A servo's flat lead leaves through its end wall, and this part must keep mud and water out there and take the pull on the lead.

The lead has three cores of Ø1.3 mm side by side at 1.3 mm pitch, joined by webs 0.5 mm thick. The wall is 1.2 mm thick. Its notch is 5.6 mm wide and 3.4 mm high, open at the wall's lower edge, where the lid's flat edge closes it. In the lowest 0.6 mm only the outer 0.45 mm of the wall's thickness is yours, because the lid's O-ring runs behind it. Behind the O-ring a rim on the lid stands 0.55 mm high and reaches 1.0 mm past the wall's inner face. The lead's centre is 2.0 mm above the lower edge.

Inside, the circuit board begins 1.0 mm behind the wall. Outside you have 8 mm, and nothing there may reach below the wall's edge. The lead is drawn through before the part goes into the notch. Yearly need: 1,500.

Sealing a notch and a three-lobed lead together calls for something soft that is squeezed on every side. Nitrile rubber bears grease and water. It is compression moulded, with a side core for the lead.

The neck is 5.9 mm wide in the 5.6 mm notch and rises 0.15 mm past its top, so the wall squeezes it. A foot 0.45 mm thick fills the notch's lowest part in front of the O-ring and reaches 0.15 mm below the edge, where the lid squeezes it.

The lead's passage copies its section: three Ø1.15 holes joined by a 0.35 mm web. That grips each Ø1.3 core by 12 %, which seals it and resists pull. A passage web as thick as the lead's own 0.5 mm would squeeze nothing at the bottom of the grooves between the cores, and water could creep in there. At 0.35 mm it squeezes the lead there by the same 0.15 mm as at the cores.

A flange of 7.7 × 4.0 mm, 1.7 mm thick, lies outside the wall, and one 7.0 mm wide lies inside, so the boot can't slide through either way. The inner one ends 0.35 mm short of the board. Outside, a sleeve 4.3 mm long tapers from 5.6 × 3.0 to 5.2 × 2.7 mm, so the lead doesn't bend sharply at the wall. The whole stands out 6.0 mm.

CAD program (CadQuery, mm):

```python
"""Cable boot, drawn at its place in the servo: the wall's outer face is at x = -20.4, its lower edge at z = 3.0, and outside is toward -X."""

import cadquery as cq

LENGTH = 40.8
Z_BASE = 3.0
LIP_L = 39.1
GLAND_W = 0.4
GLAND_H = 0.6
Z_GLAND = Z_BASE + GLAND_H
BAY_END = -19.2
Z_LEAD, CORE_D, CORE_WEB = 5.0, 1.3, 0.5  # 3 x 22 AWG
BOOT_FLANGE, BOOT_ROOT, BOOT_TIP = (1.7, 7.7, 4.0), (5.6, 3.0), (5.2, 2.7)
BOOT_L, BOOT_R = 4.3, 0.3
BOOT_NECK, BOOT_INSIDE, BOOT_SQUEEZE = (5.6, 2.8), (0.8, 7.0), 0.15


def across(x):
    """The plane across the lead at x, centred on it."""
    return cq.Workplane(cq.Plane((x, 0, Z_LEAD), (0, 1, 0), (1, 0, 0)))


def rounded(width, height):
    return cq.Sketch().rect(width, height).vertices().fillet(BOOT_R)


def boot_body():
    wall, (flange_t, flange_w, flange_h) = -LENGTH / 2, BOOT_FLANGE
    sleeve = (
        across(wall - flange_t - BOOT_L)
        .placeSketch(rounded(*BOOT_TIP), rounded(*BOOT_ROOT).moved(cq.Location((0, 0, BOOT_L))))
        .loft(ruled=True)
    )
    flange = across(wall).placeSketch(rounded(flange_w, flange_h)).extrude(-flange_t)
    # Neck, its foot in the seal's rim and the inner flange, all squeezed by the case
    neck_w = BOOT_NECK[0] + 2 * BOOT_SQUEEZE
    neck = cq.Workplane(origin=(wall, 0, Z_GLAND)).box(
        BAY_END - wall, neck_w, BOOT_NECK[1] + BOOT_SQUEEZE, centered=(False, True, False)
    )
    foot = cq.Workplane(origin=(wall, 0, Z_BASE - BOOT_SQUEEZE)).box(
        (LENGTH - LIP_L) / 2 - GLAND_W, neck_w, GLAND_H + BOOT_SQUEEZE, centered=(False, True, False)
    )
    inside = cq.Workplane(origin=(BAY_END - BOOT_SQUEEZE, 0, Z_GLAND)).box(
        *BOOT_INSIDE, Z_LEAD + flange_h / 2 - Z_GLAND, centered=(False, True, False)
    )
    return sleeve.union(flange).union(neck).union(foot).union(inside)


def lead_way():
    """The flat lead's section, with cores and webs squeezed alike: the boot seals it and takes its pull."""
    length = BOOT_L + BOOT_FLANGE[0] + 4
    cores = (
        across(-LENGTH / 2)
        .rarray(CORE_D, 1, 3, 1)
        .circle((CORE_D - BOOT_SQUEEZE) / 2)
        .extrude(length, both=True)
    )
    webs = across(-LENGTH / 2).rect(2 * CORE_D, CORE_WEB - BOOT_SQUEEZE).extrude(length, both=True)
    return cores.union(webs)


result = boot_body().cut(lead_way())
```
